A robot vacuum finds its way with a camera that looks up at the ceiling through a window. Lit digits and icons stand close by. This part keeps their light, and dust, away from the lens.

Measured from the camera's axis and the window's flat underside (z = 0, down negative):
- The lens barrel is 8 mm across and ends at −5.2 mm; the edge of its 4 mm glass lies at −5.9.
- A 13 mm shoulder at −8.5 carries a foam ring, 8 mm inside, 14.2 outside and 1.5 thick.
- A plate from 0 to −2 has a 31.4 mm hole for the part. Below it, stay within 16 mm of the axis.
- The view must be free to 60 degrees off the axis.
- No adjusting on the line; 60,000 a year.

Light has to be stopped all the way from the barrel to the window, so the part is a closed funnel, moulded in black ABS with walls of about 2 mm.

Its flat lower end stands at −7.5 mm and squeezes the foam ring from 1.5 to 1 mm. The foam pushes the rim up against the window, which takes up the tolerances of camera and window without a screw or any setting.

The bore is 8.4 mm, so the barrel has 0.2 mm of play all round. The mouth opens to 29.2 mm. Seen from the edge of the glass, the rim lies at atan(12.6/5.9) = 65 degrees, outside the 60 that must be free. The outside is 31.2 mm at most and centres itself in the 31.4 mm hole. Nothing is undercut from the parting 2 mm below the rim, so a plain two-part tool makes it.

The model, in build123d:

```python
"""Camera hood. Funnel that a foam ring on the camera presses against the window; it keeps dust and the lamps' light off the lens.

Heights are the robot's own: the window's underside, z = 0 in the brief, is at z = 85 (MASK_TOP) here."""

from build123d import *

WALL = 2
PLAY = 0.2
MASK_TOP = 85
FUNNEL_D = 30
FUNNEL_Z = 79
LENS_D = 8


def poly(points, r=0):
    with BuildSketch() as s:
        Polygon(*points, align=None)
        if r:
            fillet(s.vertices(), r)
    return s.sketch


def turned(section):
    """A section in (radius, z), or its corners, revolved about z."""
    with BuildPart() as p:
        revolve(Plane.XZ * (poly(section) if isinstance(section, list) else section), Axis.Z)
    return p.part


r, neck, under = FUNNEL_D / 2, LENS_D / 2 + PLAY, FUNNEL_Z - 1.5
with BuildPart() as p:
    add(turned([(neck, under), (7, under), (r + 0.6, MASK_TOP - WALL), (r + 0.55, MASK_TOP), (r - 0.4, MASK_TOP), (6, FUNNEL_Z), (neck + 0.05, FUNNEL_Z)]))

result = p.part
```
